- Encloses a drone motor's speed controller, under the motor's mount, in propeller wash and the odd shower.
- Datum: x outward from the motor's axis, z from the arm's axis.
- Mount: flat underside at z -8, x ±47, y ±33, with M4 threads at (±42, ±27). It rises to z 19. The arm's clamp, 43 mm wide, ends at x -44.
- A flat metal cover closes the housing at z -31; the M4 screws pass through both.
- Board: x -34 to 70, up to 58 mm wide, upper face at z -26.6.
- A power plug, 16 x 8 mm, comes down at x -22 through a grommet for a 20 mm hole.
- The motor plugs in from above at x 66, z 19. Its socket, 8 x 17 mm with a 10 x 19 mm collar, enters from inside.
- A signal lead in a 6 mm grommet enters from the arm's side at y 9, z -24.2.
- 240 a year.

The motor's plug is 27 mm above the mount's underside, so the box needs a nose that climbs in front of the mount. It starts at x 47.5, half a millimetre clear, and runs to x 79. With openings in the roof, the nose and the end wall, this shape would need a costly tool. At 240 a year I sinter it in PA12 without supports.

Walls are 1.6 mm, thinning to 1.5 mm on the nose's slanting sides. The bottom is fully open, so board and socket go in together and the socket's collar bears under the nose's roof when the plug is pulled. But the roof's opening leaves 0.25 mm all round the socket, and with only the dry collar beneath, a shower would drip through on to the live board. So a 1 mm bead of neutral-cure silicone goes round the socket, on the roof, before the motor is plugged in. It has to be cut before the board can come out again.

Four 9.4 mm pillars stand round the M4 screws and carry their clamping force from cover to mount, so the thin walls don't. Two small bosses at x -39.5 and 75 take self-tapping screws. They hold the cover on while the unit is still on the bench. The end wall is notched round the arm's clamp.

The part in OpenSCAD (millimetres):

```openscad
// Controller housing.

$fn = 96;

MOTOR_R = 755;  // half the motor diagonal
CLEAR_M4 = 4.5;
TUBE_TO = 711;
SHELL_TO = TUBE_TO - MOTOR_R;
SHELL_SIDE = 21.5;
FLANGE_H = 8;
LEAD_HOLE = 6;
TRAY_L = 94;
TRAY_W = 66;
TRAY_TOP = 19;
POST_X = 42;
POST_Y = 27;
ESC_NOSE_X = 79;
ESC_NOSE_W = 38;
ESC_FLOOR = -31;
ESC_WALL = 1.6;
ESC_BOSS = 9;
HEAT_PLATE_T = 1.2;
STANDOFF_H = 4;
LID_SCREWS = [[-39.5, 0], [75, 0]];
LID_BOSS = 6;
LID_PILOT = 1.7;
ESC_BOARD_X = 14;
ESC_FEED_X = -36;  // the board's two sockets
ESC_SIGNAL = [-44, 9];
FEED_GROMMET_D = 20;
ESC_BOARD_Z = ESC_FLOOR - HEAT_PLATE_T + STANDOFF_H;
PHASE_X = 66;
eps = 0.01;

function xy(c) = [c[0], c[1]];
function unit(v) = v / norm(v);

// Points of the arc of radius r that rounds corner p between its neighbours a and b.
function corner_arc(a, p, b, r) =
    let (
        u = unit(a - p),
        v = unit(b - p),
        half = acos(u * v) / 2,
        centre = p + unit(u + v) * r / sin(half),
        from = p + u * r / tan(half) - centre,
        start = atan2(from[1], from[0]),
        sweep = (cross(u, v) < 0 ? 1 : -1) * (180 - 2 * half),
        steps = ceil($fn * abs(sweep) / 360)
    )
    [for (i = [0:steps]) centre + r * [cos(start + sweep * i / steps), sin(start + sweep * i / steps)]];

// A face through corners [x, y, radius], rounded at each.
module outline(corners) {
    n = len(corners);
    polygon([
        for (i = [0:n - 1])
            each corner_arc(xy(corners[(i + n - 1) % n]), xy(corners[i]), xy(corners[(i + 1) % n]), corners[i][2])
    ]);
}

// Corners on the +y side, followed by their mirror images.
function both_sides(half) =
    concat(half, [for (i = [len(half) - 1:-1:0]) [half[i][0], -half[i][1], half[i][2]]]);

POSTS = [for (x = [-POST_X, POST_X], y = [-POST_Y, POST_Y]) [x, y]];

module esc_plan(inset = 0) {
    x = TRAY_L / 2 - inset;
    y = TRAY_W / 2 - inset;
    nose = ESC_NOSE_X - inset;
    notch = SHELL_SIDE + 0.5 + inset;  // round the end of the mount's shell
    outline(both_sides([
        [SHELL_TO + 0.5 + inset, notch, 0.5],
        [-x, notch, 1],
        [-x, y, 4 - inset],
        [x + inset, y, 6],
        [nose, ESC_NOSE_W / 2 - inset * 0.7, 3 - inset]
    ]));
}

nose_from = TRAY_L / 2 + 0.5;

module shell() {
    difference() {
        translate([0, 0, ESC_FLOOR])
            linear_extrude(TRAY_TOP - ESC_FLOOR)
                esc_plan();

        // only the nose rises above the flange
        translate([nose_from - 2 * TRAY_L, -TRAY_L / 2, -FLANGE_H])
            cube([2 * TRAY_L, TRAY_L, TRAY_L]);

        translate([0, 0, ESC_FLOOR - eps])
            linear_extrude(-FLANGE_H - ESC_WALL - ESC_FLOOR + eps)
                esc_plan(ESC_WALL);

        // inside of the nose
        translate([0, 0, ESC_FLOOR - eps])
            linear_extrude(TRAY_TOP - ESC_WALL - ESC_FLOOR + eps)
                intersection() {
                    esc_plan(ESC_WALL);
                    translate([nose_from + ESC_WALL, -TRAY_L / 2])
                        square(TRAY_L);
                }
    }
}

module housing() {
    difference() {
        union() {
            shell();
            for (p = POSTS)
                translate([p[0], p[1], ESC_FLOOR])
                    cylinder(r = ESC_BOSS / 2 + 0.2, h = -FLANGE_H - ESC_FLOOR);
            for (p = LID_SCREWS)
                translate([p[0], p[1], ESC_FLOOR])
                    cylinder(d = LID_BOSS, h = 9);
        }

        for (p = POSTS)
            translate([p[0], p[1], ESC_FLOOR - eps])
                cylinder(d = CLEAR_M4, h = -FLANGE_H - ESC_FLOOR + 2 * eps);

        for (p = LID_SCREWS)
            translate([p[0], p[1], ESC_FLOOR - eps])
                cylinder(d = LID_PILOT, h = 9 + 2 * eps);

        // way in for the power plug
        translate([ESC_BOARD_X + ESC_FEED_X, 0, -FLANGE_H - ESC_WALL - eps])
            cylinder(d = FEED_GROMMET_D, h = ESC_WALL + 2 * eps);

        // MR60 socket, sealed on the roof by a 1 mm bead of silicone
        translate([PHASE_X, 0, TRAY_TOP - ESC_WALL - eps])
            linear_extrude(ESC_WALL + 2 * eps)
                offset(r = 2)
                    square([8.5 - 2 * 2, 17.5 - 2 * 2], center = true);

        // way in for the signal lead
        translate([SHELL_TO, ESC_SIGNAL[1], ESC_BOARD_Z + 4])
            rotate([0, 90, 0])
                cylinder(d = LEAD_HOLE, h = 8, center = true);
    }
}

housing();
```
